In a winch servo's gear train this wheel takes the drive at the second-last stage and passes it to the pinion it sits on. Z 0 is its underside, on the pinion's axis.

- Driven by a 15-tooth pinion, module 0.3, shift +0.3, at 9.0 mm centres. Ratio 45:15.
- It sits on a toothed stub: 14 teeth of module 0.4, shift +0.3, turned down to 6.0 mm, 2.25 long. The joint must not slip.
- Torque 0.325 N·m at stall, and about 340 rpm without load, in either direction.
- The output wheel turns below Z −0.55. A fixed bush face lies at Z 2.4.
- The output shaft, 7 mm across, stands 10.8 mm from the axis.
- Greased, inside a case that is not watertight. Yearly need: 10,000.

At stall the teeth carry 325 / 6.75 = 48 N. The room between the output wheel and the bush allows a face of 2.2 mm. With a form factor of 0.35 the root stress is 48 / (2.2 × 0.3 × 0.35) = 208 MPa. That is too much for brass under repeated stalls, so the wheel is 42CrMo4, bought at 30 HRC. It can be cut in that state and needs no hardening afterwards, which could distort the hole or teeth. Blackening and grease protect it.

It has 45 teeth with a shift of −0.3, which keeps the centres at 9.0 mm. The tip diameter is 13.9 mm and clears the output shaft by 0.34 mm.

The hole is broached to the outline of the stub's 14 teeth, with 0.03 mm of press. The teeth carry the torque, so the joint doesn't rely on friction.

CAD program (CadQuery, mm):

```python
"""Third wheel."""

import math
import cadquery as cq

THIRD_WHEEL = (0.3, 45, -0.3)
THIRD_PINION = (0.4, 14, 0.3)
PRESSURE_ANGLE = 20
BACKLASH = 0.04
THIRD_FACE = 2.2
STUB_PRESS = 0.03


def tip_d(gear):
    return gear[0] * (gear[1] + 2 + 2 * gear[2])


def stub_d(pinion):
    return round(pinion[0] * (pinion[1] + 1), 1)


def polar(r, angle):
    return r * math.cos(math.radians(angle)), r * math.sin(math.radians(angle))


def half_tooth(gear, r, backlash):
    """Half the angle that an involute tooth fills at radius r."""
    module, count, shift = gear
    alpha = math.radians(PRESSURE_ANGLE)
    base = module * count / 2 * math.cos(alpha)
    thick = module * (math.pi / 2 + 2 * shift * math.tan(alpha)) - backlash
    roll = math.acos(min(base / r, 1))
    return math.degrees(thick / (module * count) + math.tan(alpha) - alpha - math.tan(roll) + roll)


def teeth(gear, backlash=BACKLASH):
    """A spur gear's outline, with one tooth on +X."""
    module, count, _ = gear
    tip = tip_d(gear) / 2
    root = tip - 2.25 * module
    radii = [root + (tip - root) * k / 4 for k in range(5)]
    half = [half_tooth(gear, r, backlash) for r in radii]
    outline = cq.Workplane("XY").moveTo(*polar(root, -half[0]))
    for k in range(count):
        turn = 360 * k / count
        near = [polar(r, turn - a) for r, a in zip(radii, half)]
        far = [polar(r, turn + a) for r, a in zip(radii[::-1], half[::-1])]
        outline = (
            outline.spline(near[1:], includeCurrent=True)
            .threePointArc(polar(tip, turn), far[0])
            .spline(far[1:], includeCurrent=True)
            .threePointArc(polar(root, turn + 180 / count), polar(root, turn + 360 / count - half[0]))
        )
    return outline.close()


def stub_hole(pinion):
    """Corners of the broached hole that grips a pinion by its turned-down teeth."""
    module, count, _ = pinion
    inner, outer = tip_d(pinion) / 2 - 1.9 * module, (stub_d(pinion) - STUB_PRESS) / 2
    flank = [(r, half_tooth(pinion, r, BACKLASH + STUB_PRESS / 2)) for r in (inner, (inner + outer) / 2, outer)]
    tooth = [(r, -a) for r, a in flank] + flank[::-1]
    return [polar(r, a + 360 * k / count) for k in range(count) for r, a in tooth]


pinion = THIRD_PINION
gear = THIRD_WHEEL
face = THIRD_FACE

hole = cq.Workplane("XY").polyline(stub_hole(pinion)).close().extrude(face)
wheel = teeth(gear).extrude(face).cut(hole)

result = wheel
```
